- Last link of a robot's wrist: it tilts on the fork behind, and an ultrasound probe's holder spins in it. Two a year.
- Datum: the tilt axis, 42 mm behind the probe's upright axis; heights count from it.
- Fork: arms 57 mm apart inside; 5 mm axle; bearings 5 x 8 x 2.5. Each arm has a groove inside, 3.2 mm deep, for a 6 mm stop peg that lies 16 mm straight behind the axis when the link is level; the groove's end meets the peg at 47° down. Travel is 30° up and 45° down, with a stop needed just past the lower end.
- Tilt pinion: 20 teeth, module 0.5, 21.5 mm wide, 45 mm from the tilt axis, up and 31.5° to the rear; ratio 8:1, up to 2.8 N m.
- Holder: sleeve of 55.4 mm diameter. A collar's underside at 41 mm and a bevel ring's web at 4.6 mm hold it endways.
- Bevel ring: 72 mm across, driven by two motors behind it, 15 mm cans with shafts at height 12.5.
- A 2 mm lead must follow half a turn each way.
- Push: 27 N up the probe.

The holder makes only half a turn each way, so its 55.4 mm sleeve can run directly in this link without a rolling bearing. It is sintered in nylon, then its bore is machined to 55.5 mm and the thrust faces are milled to 0.1 mm of play at each. The 27 N lands on the lower rim, at less than 0.2 MPa.

Between two greased lands the bore widens to 66 mm. The lead lies there in a loop that rolls as the holder turns.

The tilt gear is part of the link. Its 8:1 ratio means 160 teeth to the circle, but the travel needs only a sector; I give it 39 teeth, or 88°. The sector is 20 mm wide, so 2.8/0.04 = 70 N spreads well.

The hinge is 55.6 mm wide, 0.7 mm clear of each arm. Two 6 mm pegs beside it reach into the fork's arms and stop the tilt at 47° down, with the teeth still in mesh. Both motors sit in pockets over the hinge, behind the ring.

The model, in build123d:

```python
"""L4 link. The ring that carries the probe holder, with the J7 sector and the J8 motors' pockets.
J7 is the tilt, J8 the holder's turn. x looks forward and z up; the origin lies 118 mm behind the tilt axis and 38 mm above it."""

from math import acos, cos, degrees, pi, radians, sin, tan
from build123d import *

MODULE = 0.5
WRIST_THIN = 0.12
STUB = 0.85  # the gear teeth's addendum, in modules: a mesh runs free until its centres are 0.2 too close
J7_TEETH = 160
RING_TEETH = 144
LONG_B = 21.5
RING_B = 7
CAN_D, MOTOR_L, EAR_PITCH, EAR_T, PINION_AT = 15, 21, 20, 1, 1.5  # the geared steppers
GEARBOX_L, EAR_PILOT, CAN_SEAT = 10, 7.5, 15.05  # the motors are set by their drilled screw holes; CAN_SEAT, for a bored seat, is not used in this link
SMALL = (5, 8, 2.5)
J7_X = 118
J7_Z = -38
J7_PINION_ANGLE = 121.5
J7_ARC = (16, 39)
PEG_R = 16
PEG_D = 6
PEG_L = 3.5
PROBE_X, L4_R, L4_UNDER, L4_TOP, L4_HALF = 160, 38, -36, 7, 27.8
GREASE_HOLE = (2, 312, -25)  # diameter, angle and height on the ring of L4
BEVEL_Z, J8_SPREAD, BOSS_END = -25.5, 20, -33.3
L4_BORE, J8_PLAY = 55.5, 0.1  # the holder's play in the bore and at each thrust face; both faces here are milled, and so are those of the holder and the bevel ring
HOLDER_TOP = 3
SKIRT_R = 29.5
PLASTIC_PRESS, WIDE_PLASTIC_PRESS = 0.05, 0.08  # of metal in plastic, to 25 mm and over
PILOT = {2.2: 1.7, 2.9: 2.3, 3: 2.55}  # for screws that form their thread in nylon
ADD = Mode.ADD
CUT = Mode.SUBTRACT
UP = (Align.CENTER, Align.CENTER, Align.MIN)
X, Y, Z = Vector(1, 0, 0), Vector(0, 1, 0), Vector(0, 0, 1)
SIDES = (1, -1)


def polar(r, angle):
    return r * cos(radians(angle)), r * sin(radians(angle))


def frame(origin, z=Z, x=None):
    return Plane(origin=origin, z_dir=z, x_dir=x).location


def side(y):
    """Sketch plane with x forward and z up; it extrudes toward -y."""
    return Plane.XZ.offset(-y)


def block(xs, ys, zs, mode=ADD):
    with Locations((sum(xs) / 2, sum(ys) / 2, sum(zs) / 2)):
        Box(*(abs(b - a) for a, b in (xs, ys, zs)), mode=mode)


def rod(d, start, end, mode=ADD):
    way = Vector(end) - Vector(start)
    with Locations(frame(start, way)):
        Cylinder(d / 2, way.length, align=UP, mode=mode)


def bore(d, start, end):
    rod(d, start, end, CUT)


def outline(*corners, mode=ADD):
    """A closed outline in the open sketch; a third number rounds that corner."""
    face = Face(Wire.make_polygon([c[:2] for c in corners]))
    for x, y, radius in (c for c in corners if len(c) == 3):
        face = face.fillet_2d(radius, [face.vertices().sort_by_distance((x, y, 0))[0]])
    add(face if face.normal_at().Z > 0 else -face, mode=mode)


def lathe(*corners):
    """An outline of (radius, z), revolved about z."""
    with BuildPart() as turned:
        with BuildSketch(Plane.XZ):
            outline(*corners)
        revolve(axis=Axis.Z)
    return turned.part


def seat(d, depth, *mouths, lead=0.4):
    """A bore with a lead-in chamfer; z of each mouth looks out of it."""
    with Locations(*mouths):
        add(lathe((0, 0), (d / 2 + lead, 0), (d / 2, -lead), (d / 2, -depth), (0, -depth)), mode=CUT)


def tight(bearing):
    """Its seat in nylon, as bored."""
    return bearing[1] - (PLASTIC_PRESS if bearing[1] <= 25 else WIDE_PLASTIC_PRESS)


def sink(d, depth, *places):
    """A plain hole down -z of each place; a negative depth goes up."""
    with Locations(*places):
        bore(d, (0, 0, 0), (0, 0, -depth))


def toothed(module, teeth, thin, first=0, count=None, addendum=1):
    """Involute teeth at 20 degrees, the first one centred on that angle; with a count, a sector of so many."""
    pitch = module * teeth / 2
    base, tip, root = pitch * cos(radians(20)), pitch + addendum * module, pitch - 1.25 * module
    roll = lambda r: tan(acos(base / r)) - acos(base / r)
    half = lambda r: degrees((pi * module / 2 - thin) / (2 * pitch) + roll(pitch) - roll(max(r, base)))
    low, step, edges = max(base, root), 360 / teeth, []
    for k in range(count or teeth):
        at = lambda r, way: polar(r, first + k * step + way * half(r))
        for way in SIDES:
            edges.append(Edge.make_three_point_arc(*(at(r, way) for r in (low, (low + tip) / 2, tip))))
            if low > root:
                edges.append(Edge.make_line(at(root, way), at(low, way)))
        edges.append(Edge.make_three_point_arc(at(tip, -1), at(tip, 0), at(tip, 1)))
        if k + 1 != count:
            edges.append(Edge.make_three_point_arc(at(root, 1), polar(root, first + (k + 0.5) * step), polar(root, first + (k + 1) * step - half(root))))
    if count:
        edges += [Edge.make_line((0, 0), polar(root, angle)) for angle in (first - half(root), first + (count - 1) * step + half(root))]
    face = Face(Wire(edges))
    return face if face.normal_at().Z > 0 else -face


def motor_frame(origin, shaft, terminals):
    return frame(origin, shaft, Vector(terminals).cross(Vector(shaft)))


RING_R = MODULE * RING_TEETH / 2
BOSS_R = RING_R - RING_B - J8_PLAY / 2
J8_PLACES = [motor_frame(Vector(*polar(RING_R + PINION_AT, 180 - s * J8_SPREAD), BEVEL_Z) + PROBE_X * X, polar(1, -s * J8_SPREAD), Z) for s in SIDES]


def ear_screws(can_first):
    """Screw heads in a motor's frame: on its face if it goes in can first, else behind its ears."""
    return [frame((s * EAR_PITCH / 2, 0, 0 if can_first else -EAR_T), Z if can_first else -Z) for s in SIDES]


def motor_pockets(places, can_first, depth):
    wide, end = CAN_D / 2 + 0.5, -depth - EAR_T * can_first
    with BuildPart() as room:
        block((-4.6, 4.6), (0, 10.2), (end, 9 * can_first))
        with BuildSketch(Plane.XY.offset(-EAR_T if can_first else end)):
            SlotCenterToCenter(EAR_PITCH, 5.2)
        extrude(amount=10 if can_first else depth)
        if can_first:
            add(lathe((0, end), (CAN_SEAT / 2, end), (CAN_SEAT / 2, -GEARBOX_L - 1), (wide, -GEARBOX_L - 0.5), (wide, 9), (0, 9)))
        else:
            add(lathe((0, end), (wide, end), (wide, 0), (6.1, 0), (6.1, 8), (0, 8)))
    with Locations(*places):
        add(room.part, mode=CUT)
        sink(PILOT[2.2], EAR_PILOT, *ear_screws(can_first))


def l4_drum(grow=0.0, under=L4_UNDER):
    """About the probe's axis; a flat at the top rear lets it tilt up to the J7 motors."""
    with BuildPart() as drum:
        r, top = L4_R + grow, L4_TOP + grow
        add(lathe((0, under), (r - 0.5, under), (r, under + 0.5), (r, top - 0.8), (r - 0.8, top), (0, top)))
        with BuildSketch(side(r)):
            outline((-r, -4), (5 - r, 0.5), (7.5 - r, top), (-r, top))
        extrude(amount=2 * r, mode=CUT)
    return drum.part


J8_LEAD_Z, J8_LOOP_R, J8_ROOM_R, J8_CROSSING = -10, 6, 33, Vector(J7_X - 20, 0, BEVEL_Z + 8)  # the sensor lead's rolling loop; the lead from motor to motor


def home_tick(r, top):
    """On the ring and on the collar; they meet when J8 is at home"""
    block((-0.5, 0.5), (r - 3.5, r + 3.5), (top - 0.6, top), CUT)


step, bore_r, room, ledge = 360 / J7_TEETH, L4_BORE / 2, J8_LOOP_R + 1.4, HOLDER_TOP - J8_PLAY
with BuildPart() as link:
    with BuildSketch(side(LONG_B / 2 - 0.75)):
        with Locations((J7_X, J7_Z)):
            add(toothed(MODULE, J7_TEETH, WRIST_THIN, J7_PINION_ANGLE - J7_ARC[0] * step, J7_ARC[1], STUB))
            outline((0, 0), (15, 0), (15, 38), (2, 38))
    extrude(amount=LONG_B - 1.5)
    with BuildSketch(side(L4_HALF)):
        with Locations((J7_X, J7_Z)):
            Circle(6.5)
            outline((-6.5, 0), (-6.5, 21, 3), (20, 21), (20, 2), (0, -4))
    extrude(amount=2 * L4_HALF)
    for s in SIDES:  # tails with the stop pegs
        block((J7_X - PEG_R, J7_X - 4), (s * (L4_HALF - 8), s * L4_HALF), (J7_Z - PEG_D / 2, J7_Z + PEG_D / 2))
        rod(PEG_D, (J7_X - PEG_R, s * (L4_HALF - 8), J7_Z), (J7_X - PEG_R, s * (L4_HALF + PEG_L), J7_Z))
    with Locations((PROBE_X, 0)):
        add(l4_drum())
        add(lathe((0, -50), (RING_R + 0.6, -50), (RING_R + 0.6, BEVEL_Z - 2.7), (BOSS_R, BEVEL_Z - 2.7), (BOSS_R, BOSS_END + 0.3), (BOSS_R - 0.3, BOSS_END), (bore_r, BOSS_END),
                  (bore_r, J8_LEAD_Z - room), (J8_ROOM_R, J8_LEAD_Z - room), (J8_ROOM_R, J8_LEAD_Z + room), (bore_r, J8_LEAD_Z + room), (bore_r, ledge),
                  (SKIRT_R, ledge), (SKIRT_R, L4_TOP), (0, L4_TOP)), mode=CUT)  # gear room, boss, greased lands and the room for the sensor lead's loop
        bore(6, (*polar(J8_ROOM_R - 4, 210), J8_LEAD_Z + 2), Vector(*polar(J8_ROOM_R - 4, 210), J8_LEAD_Z + 2) - 30 * X)
        home_tick(SKIRT_R, L4_TOP)
        sink(GREASE_HOLE[0], L4_R - bore_r + 1, frame((*polar(L4_R, GREASE_HOLE[1]), GREASE_HOLE[2]), polar(1, GREASE_HOLE[1])))
    motor_pockets(J8_PLACES, False, 36)
    for s, place in zip(SIDES, J8_PLACES):  # the outer ear's way is open to the side, up to where its wall is 1.5 thick
        with Locations(place):
            block((s * EAR_PITCH / 2, s * EAR_PITCH), (-2.6, 2.6), (-MOTOR_L, -5), CUT)
    bore(6, J8_CROSSING - L4_HALF * Y, J8_CROSSING + L4_HALF * Y)
    for s in SIDES:
        seat(tight(SMALL), SMALL[2] - 0.2, frame((J7_X, s * L4_HALF, J7_Z), s * Y), lead=0.3)
    bore(6.5, (J7_X, -L4_HALF, J7_Z), (J7_X, L4_HALF, J7_Z))

result = link.part
```
